- Job: end plate of a robot's cable harness. Six cables pass it where they enter the base, and it must hold and seal them. The harness arrives made up, with this plate on it.
- Datum: centre of the base's cable opening, 146 x 72 mm with 10 mm corners, in a flat milled face.
- A connector box closes over the plate. Its recess is 158 x 82, corners 12, 7 mm deep, and also holds a 3 mm foam gasket that should be squeezed to 2.
- Cable glands, pitch 1.5, stand on the base's side, inside the opening: M32 at (-2, 0); M20 at (55, 0), (30, 17) and (30, -17); M12 at (56, 24) and (56, -24).
- Load: pull and twist of the cables as the robot slews.
- Indoors, with dust and spray.
- 200 a year.

Recess depth less squeezed foam leaves 7 - 2 = 5 mm, and that is the plate's thickness. The box then presses it flat onto the base, and it needs no screws of its own.

It is a flat blank with six holes, so it is laser-cut from S235 and tapped, then zinc-plated against damp. Steel is chosen because 5 mm gives the glands only about three turns of thread at 1.5 pitch, and they are tightened hard on their cables.

The outline is the recess less 0.3 mm all round: 157.4 x 81.4. It overlaps the base's opening by 5.7 mm at the ends and 4.7 at top and bottom, enough to land on metal on every side.

The part in build123d (millimetres):

```python
"""Cable entry.

The centre of the base's opening, in its milled face, lies at (232, 0, 96) here. From it the glands' places run along y and z, z up.
The plate's face on the base is x = 232, and the box lies toward +x.
"""

import math
from typing import NamedTuple
from build123d import *

PLATE_FIT = 0.3
CORD = 2
SQUEEZED = 0.8
RING_ROOM = SQUEEZED * CORD
POINT = 140
METRIC = {3: (0.5, 3.4, 6.5, 5.5, 2.5), 4: (0.7, 4.5, 8, 7, 3), 5: (0.8, 5.5, 9.5, 8.5, 4), 6: (1, 6.6, 11, 10, 5),
          8: (1.25, 9, 14, 13, 6), 10: (1.5, 11, 17.5, 16, 8), 12: (1.75, 13.5, 19, 18, 10)}
DUCT_END = 232
DUCT_WAY_Z = 96
ENTRY_SIZE, ENTRY_T = (158, 82, 12), 5  # the harness's steel gland plate, which the box presses onto the base
ENTRIES = {"power": ((-2, 96), 20), "signal": ((55, 96), 13), "power 1": ((30, 113), 14), "encoder 1": ((56, 120), 7), "power 2": ((30, 79), 14), "encoder 2": ((56, 72), 7)}
ENTRY_GLANDS = {"Power gland": (20, 32, 36, 31), "Signal gland": (13, 20, 24, 24), "Lead gland": (14, 20, 24, 24), "Encoder gland": (7, 12, 16, 20)}
GLAND_PITCH = 1.5
WAYS = {"+X": (1, 0, 0), "-X": (-1, 0, 0), "+Y": (0, 1, 0), "-Y": (0, -1, 0), "+Z": (0, 0, 1), "-Z": (0, 0, -1)}


def frame(at, way):
    """The plane at a point whose normal is way; its first axis is x, or y on a face across x."""
    return Plane(origin=at, x_dir=(0, 1, 0) if way[1] == "X" else (1, 0, 0), z_dir=WAYS[way])


def place(at, way="+Z", spin=0):
    return frame(at, way).location * Rot(0, 0, spin)


def point(axis, level, u, v):
    """A point at a level on an axis; u, v are the other two coordinates in the order x, y, z."""
    return {"X": (level, u, v), "Y": (u, level, v), "Z": (u, v, level)}[axis[-1]]


def corners(points):
    """For each corner (u, v, radius) of a closed outline: where its arc begins, its middle, where it ends."""
    found = []
    for before, here, after in zip(points[-1:] + points[:-1], points, points[1:] + points[:1]):
        p, radius = Vector(*here[:2]), here[2] if len(here) > 2 else 0
        a, b = (Vector(*before[:2]) - p).normalized(), (Vector(*after[:2]) - p).normalized()
        half = math.radians(a.get_angle(b)) / 2
        if not radius or half > 1.565:
            found.append((p, None, p))
        else:
            leg = radius / math.tan(half)
            found.append((p + a * leg, p + (a + b).normalized() * (radius / math.sin(half) - radius), p + b * leg))
    return found


def outline(points):
    """A closed line on the XY plane through (u, v) or (u, v, corner radius)."""
    arcs, edges = corners(list(points)), []
    for (start, middle, end), following in zip(arcs, arcs[1:] + arcs[:1]):
        if middle is not None:
            edges.append(Edge.make_three_point_arc(start, middle, end))
        if (following[0] - end).length > 1e-6:
            edges.append(Edge.make_line(end, following[0]))
    return Wire(edges)


def oblong(w, h, r=None, centre=(0, 0)):
    """Corners of a rectangle with round corners; without r, of a slot or a circle."""
    r = min(w, h) / 2 if r is None else r
    return [(centre[0] + i * w / 2, centre[1] + j * h / 2, r) for i, j in ((1, 1), (-1, 1), (-1, -1), (1, -1))]


def sketch(axis, level, points):
    plane = {"X": Plane.YZ.offset(level), "Y": Plane.XZ.offset(-level), "Z": Plane.XY.offset(level)}[axis[-1]]
    return plane * Face(outline(points))


def inset(points, by):
    """The outline with every side moved inward."""
    points = list(points)
    trio = list(zip(points[-1:] + points[:-1], points, points[1:] + points[:1]))
    sense = math.copysign(1, sum(a[0] * b[1] - a[1] * b[0] for a, b, _ in trio))
    moved = []
    for before, here, after in trio:
        a, b = (Vector(*here[:2]) - Vector(*before[:2])).normalized(), (Vector(*after[:2]) - Vector(*here[:2])).normalized()
        shift = Vector(-a.Y - b.Y, a.X + b.X) * (sense * by / (1 + a.dot(b)))
        radius = max(here[2] - by * math.copysign(1, sense * a.cross(b).Z), 0.5) if len(here) > 2 and here[2] else 0
        moved.append((here[0] + shift.X, here[1] + shift.Y, radius))
    return moved


def slab(axis, start, end, points, draft=0.0, mode=Mode.ADD):
    """An outline drawn from one level to another; with draft it narrows on the way."""
    if draft:
        return loft([sketch(axis, start, points), sketch(axis, end, inset(points, abs(end - start) * math.tan(math.radians(draft))))], ruled=True, mode=mode)
    return extrude(sketch(axis, start, points), amount=abs(end - start), dir=Vector(WAYS["+" + axis[-1]]) * math.copysign(1, end - start), mode=mode)


def turned(profile, axis="Z", centre=(0, 0), mode=Mode.ADD):
    """A profile (radius, level, corner radius) revolved about an axis."""
    at = frame(point(axis, 0, *centre), "+" + axis[-1])
    return revolve(at * (Plane.XZ * Face(outline(profile))), axis=Axis(at.origin, at.z_dir), mode=mode)


class Holes(NamedTuple):
    """Drilled holes whose mouths lie at spots on a face that looks along way."""
    way: str
    spots: list
    d: float
    depth: float
    through: bool = False
    tap: float = 0
    thread: float = 0  # its length
    pitch: float = 0
    sink: tuple = ()  # counterbore: diameter, depth
    ream: bool = False
    tip: float = POINT


class BackFace(NamedTuple):
    """A ring-shaped face that looks away from the spindle, cut by a disc cutter; at lies on it."""
    way: str
    at: tuple
    inner: float
    outer: float
    width: float
    inside: bool = False  # reached through the bore
    lead: float = 0  # a seat that opens away from the spindle has a chamfer there


class Groove(NamedTuple):
    """The groove of an O-ring in a face."""
    way: str
    at: tuple
    inner: float
    outer: float
    depth: float = RING_ROOM


def tapped(way, spots, size, length, through=False, pitch=0):
    pitch = pitch or METRIC[size][0]
    return Holes(way, spots, round(size - pitch, 1), through or length + 3 * pitch, bool(through), size, length, pitch)


def cutter(cut):
    """What one cut takes away, with its mouth at the origin and the tool coming from +z."""
    with BuildPart() as tool:
        if isinstance(cut, Holes):
            r, steps = cut.d / 2, []
            if cut.sink:
                steps += [(cut.sink[0] / 2, 0), (cut.sink[0] / 2, -cut.sink[1])]
            if cut.tap:
                steps += [(cut.tap / 2, steps[-1][1] if steps else 0), (cut.tap / 2, -cut.thread)]
            if cut.thread < cut.depth:
                steps += [(r, steps[-1][1] if steps else 0), (r, -cut.depth)]
            turned([(0, 0), *steps, (0, -cut.depth - (0 if cut.through else r / math.tan(math.radians(cut.tip / 2))))])
        elif isinstance(cut, (BackFace, Groove)):
            depth, lead = (cut.depth, 0) if isinstance(cut, Groove) else (cut.width, cut.lead)
            mouth = [(cut.outer / 2, lead - depth)] * bool(lead) + [(cut.outer / 2 + lead, -depth)]
            turned([(cut.inner / 2, 0), (cut.outer / 2, 0), *mouth, (cut.inner / 2, -depth)])
        elif cut.w == cut.h == 2 * cut.r:
            mouth = [(cut.r + cut.lead, 0), (cut.r, -cut.lead)] if cut.lead else [(cut.r, 0)]
            turned([(0, 0), *mouth, (cut.r, -cut.depth), (0, -cut.depth)])
        else:
            slab("Z", 0, -cut.depth, oblong(cut.w, cut.h, cut.r))
    return tool.part


def machine(cuts):
    """Takes the cuts out of the part that is being built."""
    tools = [(cut, cutter(cut)) for cut in cuts]
    for cut, tool in tools:
        if not isinstance(cut, Holes):
            add(place(cut.at, cut.way) * tool, mode=Mode.SUBTRACT)
    if drills := [place(at, cut.way) * tool for cut, tool in tools if isinstance(cut, Holes) for at in cut.spots]:
        add(drills, mode=Mode.SUBTRACT)


ENTRY_OUTLINE, ENTRY_FACE = inset(oblong(*ENTRY_SIZE, (0, DUCT_WAY_Z)), PLATE_FIT), DUCT_END + ENTRY_T
ENTRY_THREADS = {name: tapped("-X", [(DUCT_END, *at) for at, d in ENTRIES.values() if d == cable], thread, ENTRY_T, ENTRY_T, GLAND_PITCH) for name, (cable, thread, *_) in ENTRY_GLANDS.items()}

with BuildPart() as entry:
    slab("X", DUCT_END, ENTRY_FACE, ENTRY_OUTLINE)
    machine(ENTRY_THREADS.values())

result = entry.part
```
